A drone's landing gear is built from 18 mm aluminium tubes that meet at right angles. One joint should serve all ten places, which makes 2,000 a year.

Datum is where the two axes cross. One tube runs straight through and has a 3.1 mm cross hole at the datum. The other ends 12 mm from the datum and has its 3.1 mm cross hole at 21 mm. Both holes are square to the plane of the tubes. The holes set the position, and sawn tube ends must not touch the bottom.

At touchdown the ending tube pushes toward the datum with about 200 N. Some joints sit near the ground, so they meet stones, mud and herbicide.

Two thousand equal joints a year justify a mould, and glass-filled nylon takes knocks and chemicals. The joint is a sleeve 24 mm across and 36 mm long, with a branch that reaches 31 mm out and holds 19 mm of the second tube.

Three side cores form the bores. They need 1° of draft to come out, but a tapered bore would let the tubes rock. So they leave a little stock, and both bores are drilled to 18.1 mm afterwards. The branch's bore ends at 11.5 mm, which keeps the tube's end 0.5 mm clear.

An M3 bolt through each tube then takes the load. Bosses make the joint 25 mm thick at the bolts, so each has about 3.4 mm of nylon on either side. That is 21 mm² under a 3 mm bolt, or 10 MPa at 200 N.

The model, in CadQuery:

```python
"""Tee."""

import math
import cadquery as cq

CORE_DRAFT = 1
LEG_D = 18
TEE_D, TEE_RUN, TEE_BRANCH, TEE_BOLT, TEE_BOSS, TEE_SEAT = 24, 36, 31, 21, 12.5, 12
LEG_BORE, END_PLAY = LEG_D + 0.1, 0.5  # the bolts place the tubes; sawn ends stay clear of their seats


def tan(degrees):
    return math.tan(math.radians(degrees))


def drilled(d, start, depth):
    """A blind hole down the branch that ends in the drill's point."""
    end = start - depth
    return (
        cq.Workplane("XY")
        .polyline([(0, start), (d / 2, start), (d / 2, end), (0, end - d / 2 / tan(59))])
        .close()
        .revolve(360, (0, 0), (0, 1))
    )


def tee_moulding():
    """The tee's outside, with its run along x and its branch along y."""
    run = cq.Workplane("YZ").circle(TEE_D / 2).extrude(TEE_RUN / 2, both=True)
    branch = cq.Workplane("XZ").circle((TEE_D - 1) / 2).extrude(-TEE_BRANCH)
    boss = (
        cq.Workplane("XZ")
        .polyline([(0, -TEE_BOSS), (4.5, -TEE_BOSS), (5.5, 0), (4.5, TEE_BOSS), (0, TEE_BOSS)])
        .close()
        .revolve(360, (0, 0), (0, 1))
    )
    return run.union(branch).union(boss).union(boss.translate((0, TEE_BOLT, 0)))


core = (
    cq.Workplane("XY")
    .polyline([(0, TEE_SEAT), ((LEG_D - 4) / 2, TEE_SEAT), ((LEG_D - 4) / 2 - TEE_SEAT * tan(CORE_DRAFT), 0), (0, 0)])
    .close()
    .revolve(360, (0, 0), (0, 1))
)
run_bore = cq.Workplane("YZ").circle(LEG_BORE / 2).extrude(TEE_RUN / 2, both=True)
bolts = cq.Workplane("XY").pushPoints([(0, 0), (0, TEE_BOLT)]).circle(3.2 / 2).extrude(TEE_BOSS, both=True)

result = (
    tee_moulding()
    .cut(run_bore)
    .cut(drilled(LEG_BORE, TEE_BRANCH, TEE_BRANCH - TEE_SEAT + END_PLAY))
    .cut(core)
    .cut(bolts)
)
```
